Where a waiter robot's two body halves meet round the neck, a coloured collar has to cover the seam.

- The neck is 90 mm across and rises from sloping shoulders, which are curved ABS.
- Two screwdriver holes of 10 mm lie on each shoulder, about 89 and 107 mm from the centre plane and 25.5 mm behind the neck's axis. They must be hidden, yet reachable at the depot.
- It goes on from above before the head is fitted, over a 62 mm flange on top of the neck.
- No screws may show, and it must come off without harming the paint below.
- It carries no load beyond wiping and the odd hand.
- 150 a year.

Hidden screws and occasional removal suggest a part that is taped on. It follows the shoulders 0.3 mm above their surface, which is the room for double-sided tape that peels off. Toward its back edge the gap grows to 1 mm, and the tape there must be as much thicker.

A closed ring covers the seam at front and back in one piece. It can be closed because it goes on before the head, and its 118 mm hole passes the flange and clears the neck by 14 mm at the sides. The price is that the head must come off before the collar does.

The skin is 1.5 mm ABS, vacuum formed, routed and painted. It lies in a plane tilted 20 degrees, down toward the chest, and is 307 mm long in that plane, wide enough to cover all four screwdriver holes. The rim turns up about 6 mm round the neck. Two soft ridges, 4 and 3.5 mm high, curve across its front and fade out toward the back.

CAD program (FreeCAD, mm):

```python
"""Collar, where it sits on the robot: the front is toward -X, Y = 0 is the centre plane, Z = 0 is the floor, and the neck's axis is at X = 28."""

import math
import FreeCAD as App
import Part
from FreeCAD import Vector

COVER_WALL = 1.5
BOND = 0.1
YOKE_ROWS = (  # the shoulders without the neck
    (0, -282, 326, 295, -28, 2.6, 2.3, 0),
    (85, -328, 346, 291, -48, 2.6, 2.4, 0),
    (170, -360, 324, 279, -75, 2.6, 2.5, 0),
    (250, -372, 274, 266, -106, 2.7, 2.6, 0),
    (320, -348, 208, 251, -123, 2.8, 2.7, 0),
    (380, -312, 148, 234, -127, 2.9, 2.8, 0),
    (430, -283, 106, 223, -120, 2.9, 2.9, 0),
    (490, -245, 144, 214, -100, 3.0, 2.9, 0),
    (570, -190, 186, 205, -60, 3.0, 2.9, 0),
    (660, -130, 220, 195, -10, 3.1, 2.9, 0),
    (740, -82, 232, 186, 28, 3.1, 2.8, 0),
    (810, -52, 204, 172, 44, 3.1, 2.8, 0),
    (870, -62, 144, 161, 40, 3.1, 2.9, 0),
    (930, -112, 136, 172, 33, 3.1, 3.1, 0),
    (1000, -158, 156, 203, 30, 3.1, 3.5, 0),
    (1070, -158, 174, 226, 38, 3.1, 3.8, 0),
    (1130, -114, 178, 233, 55, 2.8, 3.8, 0),
    (1184, -48, 176, 232, 66, 2.6, 3.6, 0.02),
    (1215, -30, 170, 204, 70, 2.3, 3.2, 0.13),
    (1225, -24, 146, 124, 58, 2.1, 2.5, 0.20),
    (1228, -19, 84, 54, 32, 2, 2, 0.27),
    (1229, 18, 22, 2, 20, 2, 2, 0.27),
)
SEAM_DRAFT, SEAM_RUN = 2, 65
CREASE_FROM, CREASE_TO, CREASE_DEPTH, CREASE_WIDTH = (110, 432), (-190, 325), 13, 34
COLLAR_TILT, COLLAR_CENTRE, COLLAR_HOLE = 20, (27, 0, 1224), 59
COLLAR_EDGE = [(-191, 58, 72), (-70, 126, 300), (50, 164, 62), (116, 58, 90)]
COLLAR_RIDGES = ((72, 10, 4, -20), (100, 10, 3.5, -90))  # half width of the ridge's oval, its breadth, its rise, and where it fades
COLLAR_PLANE = App.Placement(Vector(*COLLAR_CENTRE), App.Rotation(Vector(0, 1, 0), -COLLAR_TILT))
TO_COLLAR = COLLAR_PLANE.inverse()
COLLAR_NORMAL = COLLAR_PLANE.Rotation.multVec(Vector(0, 0, 1))


def steps(a, b, count):
    return [a + (b - a) * k / count for k in range(count + 1)]


def outline(corners):
    """A face bounded by straights and tangent arcs, from corners (u, v, radius)."""
    points, turns = [Vector(u, v, 0) for u, v, r in corners], []
    for k, p in enumerate(points):
        a = (points[k - 1] - p).normalize()
        b = (points[(k + 1) % len(points)] - p).normalize()
        r, half = corners[k][2], a.getAngle(b) / 2
        turns.append((p + a * (r / math.tan(half)),
                      p + (a + b).normalize() * (r / math.sin(half) - r),
                      p + b * (r / math.tan(half))))
    edges = []
    for k, turn in enumerate(turns):
        edges.append(Part.LineSegment(turns[k - 1][2], turn[0]).toShape())
        edges.append(Part.Arc(*turn).toShape())
    return Part.Face(Part.Wire(edges))


def both(half):
    """The corners of a symmetric outline from one half."""
    return half + [(u, -v, r) for u, v, r in reversed(half)]


def blend(rows, u):
    """The smooth row at u between the control rows (a cubic B-spline)."""
    rows = [[2 * a - b for a, b in zip(*rows[:2])], *rows, [2 * b - a for a, b in zip(*rows[-2:])]]
    k = max(min(int(u), len(rows) - 4), 0)
    t = u - k
    weights = ((1 - t) ** 3, 3 * t ** 3 - 6 * t * t + 4, -3 * t ** 3 + 3 * t * t + 3 * t + 1, t ** 3)
    return [sum(w * v for w, v in zip(weights, column)) / 6 for column in zip(*rows[k:k + 4])]


def bezier(values, a):
    n, t = len(values) - 1, (a + 1) / 2
    return sum(math.comb(n, k) * t ** k * (1 - t) ** (n - k) * v for k, v in enumerate(values))


def body(u, turn):
    """The body's skin at row u, turn degrees from the front by the right side."""
    z, front, back, half, widest, full_front, full_back, slope = blend(YOKE_ROWS, u)
    c, s = -math.cos(math.radians(turn)), math.sin(math.radians(turn))
    n, depth = (full_front, widest - front) if c < 0 else (full_back, back - widest)
    c *= (back - front) / 2
    reach = (abs(c / depth) ** n + abs(s) ** n) ** (-1 / n)
    x, z = widest + c * reach, z + slope * c * reach
    (x0, z0), (x1, z1) = CREASE_FROM, CREASE_TO
    along = (x - x0) / (x1 - x0)
    dent = CREASE_DEPTH * math.exp(-((z - z0 - (z1 - z0) * along) / CREASE_WIDTH) ** 2 - ((along - 0.45) / 0.42) ** 2)
    return Vector(x, (half - dent) * s * reach, z)


YOKE_SAMPLES = [(u, t, *TO_COLLAR.multVec(body(u, t))) for u in steps(14, 20.8, 17) for t in range(5, 360, 10)]


def yoke(a, b):
    """The shoulders' skin under the collar: a along the collar, b from -1 to 1 across."""
    a, b = a - 40 * b * b * ((a + 208) / 332) ** 4, b * bezier((52, 190, 190, 160), (a + 42) / 166)
    u, t = min(YOKE_SAMPLES, key=lambda s: math.hypot(s[2] - a, s[3] - b) - 0.2 * s[4])[:2]
    target, n = COLLAR_PLANE.multVec(Vector(a, b, 0)), COLLAR_NORMAL
    for _ in range(12):
        p = body(u, t)
        du, dt = (body(u + 1e-4, t) - p) * 1e4, (body(u, t + 1e-3) - p) * 1e3
        miss = target - p
        area = du.cross(dt).dot(n)
        u, t = u + max(-0.4, min(0.4, miss.cross(dt).dot(n) / area)), t + max(-20, min(20, du.cross(miss).dot(n) / area))
    return body(u, t)


def seam_draft(y):
    """The body's halves meet with a little draft"""
    return SEAM_RUN * math.radians(SEAM_DRAFT) * (math.exp(-y / SEAM_RUN) - 0.6)


def normal(point, a, b):
    return (point(a + 1e-3, b) - point(a - 1e-3, b)).cross(point(a, b + 1e-3) - point(a, b - 1e-3)).normalize()


def ease(t):
    return (1 + math.tanh(t)) / 2


def collar_roll(p):
    q = TO_COLLAR.multVec(p)
    flare = 12 * ease((COLLAR_HOLE - 1 - math.hypot(q.x, q.y)) / 16) + 0.8 * ease((q.x - 100) / 20)
    return flare + sum(rise * math.exp(-((math.hypot(q.x / 1.45, q.y) - r) / width) ** 2) * ease((fade - q.x) / 30) for r, width, rise, fade in COLLAR_RIDGES)


def surface(grid, lift):
    """A styled surface, lifted along its normal."""
    sections = []
    for row in grid:
        points = [p + n * (lift + collar_roll(p) + seam_draft(math.hypot(p.y, 2) - 2)) for p, n in row]
        curve = Part.BSplineCurve()
        curve.interpolate(Points=points, Parameters=[float(k) for k in range(len(points))])
        sections.append(Part.Wire([curve.toShape()]))
    return Part.makeLoft(sections, False, False, False, 8).Faces[0]


def trimmed(inner, outer, plane, keep, hole):
    """A formed wall, routed square to a plane: inside one outline, less a round hole."""
    keep.translate(Vector(0, 0, -600))
    trim = keep.extrude(Vector(0, 0, 1200)).cut(Part.makeCylinder(hole, 1200, Vector(0, 0, -600)))
    trim.Placement = plane
    pieces, _ = trim.generalFuse([inner, outer])
    # the wall is the thin piece between the two surfaces
    return min(pieces.Solids, key=lambda s: s.Volume)


collar = [[(yoke(a, b), normal(yoke, a, b)) for b in steps(-1, 1, 26)] for a in steps(-198, 124, 46)]
inner, outer = surface(collar, 3 * BOND), surface(collar, 3 * BOND + COVER_WALL)

result = trimmed(inner, outer, COLLAR_PLANE, outline(both(COLLAR_EDGE)), COLLAR_HOLE)
Part.show(result)
```
